A resolver on the back of a motor needs a cover that protects it and the turning shaft end from knocks and fingers. Measured from the flat wall it stands on, the resolver is 36.8 mm across and 14.7 high, and the shaft end reaches 20.2. Two clamp screws on a 44 mm circle have heads 5.6 across, and the corners of the clamps under them reach 25.0 mm from the axis. The wall offers two M3 threads on a 64 mm circle, in line with the clamps. Six thin wires in a 3 mm bundle leave sideways at 8.5 mm height, a quarter turn from the screws, in a rubber grommet made for a 6 mm slot. Technicians must remove the cover without unplugging those wires. An outer hood keeps off splashes; 4,000 are needed yearly.

A round cup drawn from 0.8 mm DC01 is stiff for its weight and has no seams. It is drawn in two stages, trimmed, pierced and zinc plated.

The clamp screws reach 24.8 mm from the axis and the clamps' corners 25.0, so the cup is 52 mm outside, with 25.2 mm inner radius, which clears the corners by 0.2 mm. At 22 mm high it clears the shaft end by 1 mm. The rim is 59 mm across, with two ears for the M3 screws, so the flange is wide only where it is screwed down.

A closed hole would trap the wires. The slot therefore runs out through the rim: 6 mm wide where the grommet sits, flaring to 10 mm at the mouth so that the cup finds the grommet as it slides on. With two screws out, the cup lifts straight off.

The model, in CadQuery:

```python
"""Feedback housing."""

import math
import cadquery as cq

M3_CLEAR = 3.4
COVER_D, COVER_L, COVER_T, COVER_R = 52, 22, 0.8, 1.6
COVER_RIM_D, COVER_CIRCLE, COVER_EAR_D = 59, 64, 9
COVER_SLOT_W, COVER_SLOT_Z, COVER_MOUTH_W, COVER_MOUTH_Z = 6, 8.5, 10, 2.6  # the leads' slot is open to the rim, so that the cup lifts off them


def polar(radius, angle):
    return radius * math.cos(math.radians(angle)), radius * math.sin(math.radians(angle))


def on_circle(diameter, angles):
    return [polar(diameter / 2, a) for a in angles]


COVER_HOLES = on_circle(COVER_CIRCLE, (0, 180))


def cover_section(reach):
    """Half section of the drawn cup, with its rim out to the radius reach."""
    inner, outer, top = COVER_D / 2 - COVER_T, COVER_D / 2, COVER_L - COVER_T
    small, large = COVER_R, COVER_R + COVER_T
    return (
        cq.Workplane("XZ")
        .moveTo(0, top)
        .lineTo(inner - small, top)
        .tangentArcPoint((small, -small))
        .lineTo(inner, large)
        .tangentArcPoint((large, -large))
        .lineTo(reach, 0)
        .lineTo(reach, COVER_T)
        .lineTo(outer + small, COVER_T)
        .tangentArcPoint((-small, small))
        .lineTo(outer, COVER_L - large)
        .tangentArcPoint((-large, large))
        .lineTo(0, COVER_L)
        .close()
    )


def cover_slot(below=0):
    """Cutter for the leads' slot, which flares toward the rim."""
    half, mouth = COVER_SLOT_W / 2, COVER_MOUTH_W / 2
    side = [(mouth, -below), (mouth, COVER_MOUTH_Z), (half, COVER_MOUTH_Z + mouth - half), (half, COVER_SLOT_Z + half)]
    return (
        cq.Workplane("XZ")
        .polyline(side + [(-x, z) for x, z in side[::-1]])
        .close()
        .extrude(-COVER_D)
        .edges("|Y")
        .filter(lambda e: 0 < e.Center().z < COVER_SLOT_Z)
        .fillet(0.5)
        .edges("|Y and >Z")
        .fillet(half - 0.1)
    )


rim = (
    cq.Workplane("XY")
    .circle(COVER_RIM_D / 2)
    .extrude(COVER_L)
    .union(cq.Workplane("XY").slot2D(COVER_CIRCLE + COVER_EAR_D, COVER_EAR_D).extrude(COVER_L))
    .edges("|Z")
    .filter(lambda e: abs(math.hypot(e.Center().x, e.Center().y) - COVER_RIM_D / 2) < 0.01 and abs(e.Center().y) > 1)
    .fillet(2)
    .cut(cq.Workplane("XY").pushPoints(COVER_HOLES).circle(M3_CLEAR / 2).extrude(COVER_L))
)

cover = (
    cover_section(COVER_CIRCLE)
    .revolve(360, (0, 0, 0), (0, 1, 0))
    .intersect(rim)
    .cut(cover_slot(1))
)

result = cover
```
